This duct takes gas and oil vapour sideways out of a diffusion pump. Distances run outward from the pump's vertical axis, along the duct's horizontal one.
- A vapour jet of 76 mm diameter enters from a nozzle that ends at 254. The passage must narrow steadily from there to the elbow.
- The pump's shell is a cylinder of 539.8 inside and 549.8 outside, with a round hole of 159.4 for this part. The joint is vacuum-tight.
- The elbow starts at 434.5, with 141.3 outside and 122.3 inside.
- A 12.7 mm copper cooling tube is wound round the outside at one constant radius, with turn centres from 327 to 432.
- Vacuum inside, atmosphere outside. 150 a year.

Bore and outside have different jobs, so I give them different shapes. The bore is one straight taper from 144 to 122.3 mm over 178.5 mm, about 3.5° a side, and it meets the elbow's bore without a step.

Outside, a 159 mm spigot 20 mm long fits the shell's hole. It starts at 256, inside the curved wall all round, and runs past the shell's outermost point at 274.9. The coil needs a cylinder, so the outer taper stops at a land of 147 mm diameter, 112 mm long. A short bevel then drops to the elbow's 141.3 for the butt weld.

The thinnest wall is 5.4 mm, where the land begins, which is plenty for 1 bar. Two different tapers rule out plain rolled sheet, so it is bored and turned from heavy-wall mild steel tube.

CAD program (CadQuery, mm):

```python
"""Foreline cone. z runs outward along the duct, from 0 at the inner end, 256 mm from the pump's axis."""

import cadquery as cq

FORE_X = 625
PIPE_D = 141.3
ELBOW_WALL = 9.5
ELBOW_R = 190.5
ELBOW_X = FORE_X - ELBOW_R
CONE_X, CONE_D, CONE_BORE, CONE_SPIGOT = 256, 159, 144, 20
LAND_D, LAND = 147, (64, 176)  # the taper pauses under the coil, which is wound at one radius
CONE_L = ELBOW_X - CONE_X


def turned(*outline):
    """A solid of revolution about z from its corners (r, z)."""
    return cq.Workplane("XZ").polyline(outline).close().revolve(360, (0, 0), (0, 1))


CONE_TAPER = [(PIPE_D / 2, CONE_L), (LAND_D / 2, LAND[1]), (LAND_D / 2, LAND[0]), (CONE_D / 2, CONE_SPIGOT)]

result = turned(*CONE_TAPER, (CONE_D / 2, 0), (CONE_BORE / 2, 0), (PIPE_D / 2 - ELBOW_WALL, CONE_L))
```
